One shaft carries the motor's rotor and the propeller of an underwater thruster. Its rear end is zero.

- 0 to 6 mm: bearing, 7 mm bore.
- 9.5 to 21.5 mm: rotor core, 9 mm bore with a 3 mm keyway, slid on from the rear and held both ways.
- 62.5 to 70.5 mm: bearing, 10 mm bore, fitted from the rear, which locates the shaft both ways.
- 77.5 to 81.5 and 84.5 to 89.5 mm: lip seals for a 10 mm shaft, pushed on from the front.
- 90.5 to 93 mm: a thrust washer.
- 93 to 127 mm: propeller hub, 8 mm bore, with a cross slot 3.1 mm wide and 4 mm deep in its rear face; then an M8 × 1 nut.

Peak torque is 3.2 N m at up to 3,000 rpm. Thrust is 147 N either way, and the sea adds 276 N rearward. The front end runs in silty salt water. 400 a year.

Diameters fall away from a 13 mm collar at 70.5 mm, so every piece slides on from its own end. The collar takes ahead thrust, 423 N with the sea's push, and a circlip groove behind the bearing takes astern thrust. The core stops on a small shoulder at 21.5 mm, with a second circlip behind it.

The shaft is 316 because its front end is wet. It is too soft to run under lips in silt, so the seal track is ground to 9.9 mm and built up with 0.05 mm of polished hard chrome. The track ends in a 25° cone, which leads the lips on and seats the washer.

A 3.02 mm cross hole at 95.2 mm takes a drive pin for the hub's slot. Peak torque gives 32 MPa in the plain 7.96 mm seat, before the hole's own stress rise. The shaft is turned from each end, milled, then ground between centres so that all seats run true. Flat ends would leave it no centres to grind on, so each end has a 60° centre hole, 2 mm with a 4.25 mm mouth. The end chamfers leave faces of 6.0 mm at the rear and 6.6 mm at the front, so both mouths fit.

The part in FreeCAD (millimetres):

```python
"""Shaft."""

import math
import FreeCAD as App
import Part
from FreeCAD import Vector

NOSE_SEAM_AT = -40  # along the thruster's axis, from the inlet of the duct round its propeller; the shaft's own zero lies at REAR_BEARING_AT
NOSE_L = 50.5
HOUSING_L = 49.5
EDGE = 0.3
LEAD_IN = 0.5
COAT_GROWTH = 0.02
SOCKET_L = 8.5
RELIEF_W = 2
NOSE_SHOULDER = 20.5
FRONT_BEARING = (10, 26, 8, 15.1)
REAR_BEARING = (7, 19, 6, 10.8)
BEARING_PROUD = 1
JOURNAL_PRESS = 0.005
CLIP_SLOT = 1.1
CLIP_GROOVE_D = 9.6
CORE_CLIP_GROOVE_D = 8.6
FILLING_L = 6
CORE_WEB = 11
CORE_BORE = 9
CORE_PLAY = 0.02
CORE_LIP_T = 1
KEY_W = 3
KEY_L = 10
KEYWAY_SHAFT = 1.8
WALL_T = 3.5
RING_BOSS_TO = 12.5
HUB_L = 34
HUB_GAP = 0.5
NUT_THREAD_D = 8
PIN_AT = 2.2
PIN_HOLE_D = 3.02
WASHER_T = 2.5
SEAL_BORE, TRACK_CHROME = 10, 0.05  # the seals run on polished hard chrome, 900 HV, Ra 0.2
TRACK_LEAD_ANGLE = 25  # ISO 6194 lead-in for the lips, and the thrust washer's seat
COLLAR_D, COLLAR_L = 13, 2
WAIST_D = 9.9
PROP_BORE, PROP_PLAY = 8.03, 0.03 + 2 * COAT_GROWTH  # the bore closes to 8 when it is anodised
SHAFT_THREAD_L, SHAFT_RELIEF_D = 8, 6.4
CENTRE_D, CENTRE_MOUTH_D, CENTRE_L = 2, 4.25, 3.7  # a 60° centre hole in each end, for grinding between centres
FRONT_JOURNAL_D, REAR_JOURNAL_D = FRONT_BEARING[0] + JOURNAL_PRESS, REAR_BEARING[0] + JOURNAL_PRESS
CORE_SEAT_D, PROP_SEAT_D = CORE_BORE - CORE_PLAY, PROP_BORE - PROP_PLAY
TRACK_D = SEAL_BORE - 2 * TRACK_CHROME
TRACK_TAPER = 2 * math.tan(math.radians(TRACK_LEAD_ANGLE))
CENTRE_CONE_L = (CENTRE_MOUTH_D - CENTRE_D) / (2 * math.tan(math.radians(30)))
WALL_FACE = SOCKET_L + WALL_T
STATOR_SHOULDER = WALL_FACE + FILLING_L
RING_SEAM_AT = NOSE_SEAM_AT - HOUSING_L
STACK_AT = RING_SEAM_AT + STATOR_SHOULDER
FRONT_BEARING_AT = NOSE_SEAM_AT + NOSE_SHOULDER
REAR_BEARING_AT = RING_SEAM_AT + RING_BOSS_TO + BEARING_PROUD - REAR_BEARING[2]
HUB_AT = NOSE_SEAM_AT + NOSE_L + HUB_GAP
SHAFT_CORE_FROM = STACK_AT - CORE_LIP_T - REAR_BEARING_AT
SHAFT_CORE_TO = SHAFT_CORE_FROM + CORE_LIP_T + CORE_WEB
SHAFT_KEY = (SHAFT_CORE_FROM + SHAFT_CORE_TO) / 2
SHAFT_JOURNAL = FRONT_BEARING_AT - REAR_BEARING_AT
SHAFT_WAIST_TO = SHAFT_JOURNAL - CLIP_SLOT - 2
SHAFT_COLLAR = SHAFT_JOURNAL + FRONT_BEARING[2]
SHAFT_TRACK_TO = HUB_AT - WASHER_T - REAR_BEARING_AT
SHAFT_SEAT_FROM = SHAFT_TRACK_TO + (TRACK_D - PROP_SEAT_D) / TRACK_TAPER
SHAFT_PIN = SHAFT_TRACK_TO + WASHER_T + PIN_AT
SHAFT_THREAD = SHAFT_TRACK_TO + WASHER_T + HUB_L
SHAFT_L = SHAFT_THREAD + SHAFT_THREAD_L

ORIGIN, AXIS_X, AXIS_Z = Vector(0, 0, 0), Vector(1, 0, 0), Vector(0, 0, 1)


def section(*corners):
    """Half section of a turned piece, from its corners: (diameter, z) or (diameter, z, chamfer)."""
    points = [Vector(c[0] / 2, 0, c[1]) for c in corners]
    outline = []
    for i, c in enumerate(corners):
        p = points[i]
        if len(c) == 3:
            for q in (points[i - 1], points[(i + 1) % len(points)]):
                outline.append(p + (q - p).normalize() * c[2])
        else:
            outline.append(p)
    return Part.Face(Part.makePolygon(outline + outline[:1]))


def band(inner_d, outer_d, z, width):
    """Half section of a plain ring or groove."""
    return section((inner_d, z), (outer_d, z), (outer_d, z + width), (inner_d, z + width))


rear_d, core_d, journal_d, seat_d = REAR_JOURNAL_D, CORE_SEAT_D, FRONT_JOURNAL_D, PROP_SEAT_D
shaft = section((0, 0), (rear_d, 0, LEAD_IN), (rear_d, REAR_BEARING[2]), (core_d, REAR_BEARING[2], EDGE), (core_d, SHAFT_CORE_TO),
                (WAIST_D, SHAFT_CORE_TO), (WAIST_D, SHAFT_WAIST_TO - LEAD_IN), (journal_d, SHAFT_WAIST_TO), (journal_d, SHAFT_COLLAR),
                (COLLAR_D, SHAFT_COLLAR), (COLLAR_D, SHAFT_COLLAR + COLLAR_L, EDGE), (TRACK_D, SHAFT_COLLAR + COLLAR_L),
                (TRACK_D, SHAFT_TRACK_TO), (seat_d, SHAFT_SEAT_FROM),
                (seat_d, SHAFT_THREAD - RELIEF_W), (SHAFT_RELIEF_D, SHAFT_THREAD - RELIEF_W), (SHAFT_RELIEF_D, SHAFT_THREAD),
                (NUT_THREAD_D, SHAFT_THREAD), (NUT_THREAD_D, SHAFT_L, 0.7), (0, SHAFT_L)).revolve(ORIGIN, AXIS_Z, 360)
for groove_d, z in ((CLIP_GROOVE_D, SHAFT_JOURNAL), (CORE_CLIP_GROOVE_D, SHAFT_CORE_FROM)):
    shaft = shaft.cut(band(groove_d, COLLAR_D, z - CLIP_SLOT, CLIP_SLOT).revolve(ORIGIN, AXIS_Z, 360))
for end, way in ((0, 1), (SHAFT_L, -1)):
    centre = section((0, end), (CENTRE_MOUTH_D, end), (CENTRE_D, end + way * CENTRE_CONE_L), (CENTRE_D, end + way * CENTRE_L),
                     (0, end + way * (CENTRE_L + 0.3 * CENTRE_D)))
    shaft = shaft.cut(centre.revolve(ORIGIN, AXIS_Z, 360))
shaft = shaft.cut(Part.makeCylinder(PIN_HOLE_D / 2, COLLAR_D, Vector(-COLLAR_D / 2, 0, SHAFT_PIN), AXIS_X))

key_x, key_r = CORE_BORE / 2 - KEYWAY_SHAFT, KEY_W / 2
key_from, key_to = SHAFT_KEY - KEY_L / 2, SHAFT_KEY + KEY_L / 2
a, b = Vector(key_x, -key_r, key_from + key_r), Vector(key_x, key_r, key_from + key_r)
c, d = Vector(key_x, key_r, key_to - key_r), Vector(key_x, -key_r, key_to - key_r)
keyway = Part.Wire([
    Part.Arc(a, Vector(key_x, 0, key_from), b).toShape(),
    Part.LineSegment(b, c).toShape(),
    Part.Arc(c, Vector(key_x, 0, key_to), d).toShape(),
    Part.LineSegment(d, a).toShape(),
])
shaft = shaft.cut(Part.Face(keyway).extrude(Vector(KEY_W, 0, 0)))

result = shaft.removeSplitter()
Part.show(result)
```
